A prosthetic hand locks into its forearm socket by 18 balls of 4 mm. One sliding piece must hold them out, and let them sink when the wearer wants. Positions run along the wrist's axis from the rear end of the hand's shells, toward the forearm.

- Balls: centred at 17 mm, on a radius of 18.56 mm when out. They must sink by 0.56 mm.
- The piece slides 2.5 mm toward the hand and turns 12 degrees, on a 28.95 mm spigot inside a 36.5 mm bore. An end stop stands at 19.05 mm, and the collar's shoulder at 10.5 mm.
- Three springs, on a radius of 16.3 mm, push it outward; as fitted, their outer ends stand at 13 mm.
- Three curved openings in the collar, 120 degrees apart and from 14.3 to 18.5 mm in radius, with 32 degrees between the centres of their round ends, lead to an outer ring. Its three M2 screws lie at 6.2 mm. Toward the hand, the wrist plate closes the openings at 1 mm.
- A pull of 314 N on the hand presses each ball inward with about 18 N.
- 200 a year.

The balls touch this piece in points. With 18 N on a 4 mm ball the contact reaches about 2.2 GPa, so I take 420 stainless, hardened and ground.

The balls stand on a land 33.08 mm across, which leaves them 0.02 mm of play. It ends at 17.8 mm, 0.8 past their centres. A 45 degree ramp then falls to 31.8 mm, 0.64 lower, so after the 2.5 mm slide they sink flush. On the way back the ramp cams them out.

Behind the land a 36.4 mm flange, from 13 to 14.7 mm, takes the springs and stops on the shoulder exactly after 2.5 mm. The bore is 29 mm, a free fit on the spigot.

Three tabs, 6 mm wide, reach back through the openings and carry the M2 threads. They are milled out of the same turned tube, with 0.5 mm fillets at their roots, so nothing has to be joined.

The part in build123d (millimetres):

```python
"""Ball race. The lock, greased: its land holds the balls out; drawn toward the hand by its three tabs, it lets them sink flush, and its ramp cams them out again."""

from build123d import *

CAGE_END = 20
CAGE_PILOT = 0.95
BALL_D = 4
BALL_R = 18.56
BALL_PLAY = 0.02
RACE_D, RACE_END = 2 * (BALL_R - BALL_PLAY) - BALL_D, CAGE_END - CAGE_PILOT
RACE_BORE = 29
RACE_FLANGE_D = 36.4
RACE_FLANGE = (13, 14.7)
RACE_LAND_END = 17.8
RACE_RELIEF_D = 31.8
TAB_TURNS = (0, 120, 240)
TAB_W = 6
TAB_END = 4.3
TAB_ROOT_R = 0.5
STUD_Z = 6.2
STUD_THREAD = 2
LOW = (Align.CENTER, Align.CENTER, Align.MIN)


def outward(turn, z):
    """The place on the wrist's axis whose z points outward, so far round from the back; its y points to the forearm."""
    return Rot(0, 0, turn) * Pos(0, 0, z) * Rot(90, 0, 0)


STUDS = [outward(turn, STUD_Z) for turn in TAB_TURNS]


def turned(points, corners=()):
    """A half section about z through (radius, z); corners: (index, radius) of those that are rounded."""
    with BuildSketch(Plane.XZ, mode=Mode.PRIVATE) as half:
        Polygon(*points, align=None)
        for index, radius in corners:
            fillet(half.vertices().sort_by_distance((*points[index], 0))[0], radius)
    return half.sketch


def tab_outlines():
    with BuildSketch(mode=Mode.PRIVATE) as tabs:
        with Locations(*[Rot(0, 0, turn) for turn in TAB_TURNS]):
            Rectangle(TAB_W, RACE_FLANGE_D, align=(Align.CENTER, Align.MAX))
    return tabs.sketch


bore, flange, land, relief = RACE_BORE / 2, RACE_FLANGE_D / 2, RACE_D / 2, RACE_RELIEF_D / 2
with BuildPart() as race:
    revolve(turned([(bore, TAB_END), (flange, TAB_END), (flange, RACE_FLANGE[1]), (land, RACE_FLANGE[1]), (land, RACE_LAND_END),
                    (relief, RACE_LAND_END + land - relief), (relief, RACE_END), (bore, RACE_END)]), Axis.Z)
    with BuildSketch():
        Circle(RACE_FLANGE_D)
        add(tab_outlines(), mode=Mode.SUBTRACT)
    extrude(amount=RACE_FLANGE[0], mode=Mode.SUBTRACT)
    fillet([e for e in race.edges().filter_by(GeomType.LINE) if abs((e @ 0).Z - RACE_FLANGE[0]) + abs((e @ 1).Z - RACE_FLANGE[0]) < 1e-3], TAB_ROOT_R)
    with Locations(*STUDS):
        Cylinder(STUD_THREAD / 2, RACE_FLANGE_D, align=LOW, mode=Mode.SUBTRACT)

result = race.part
```
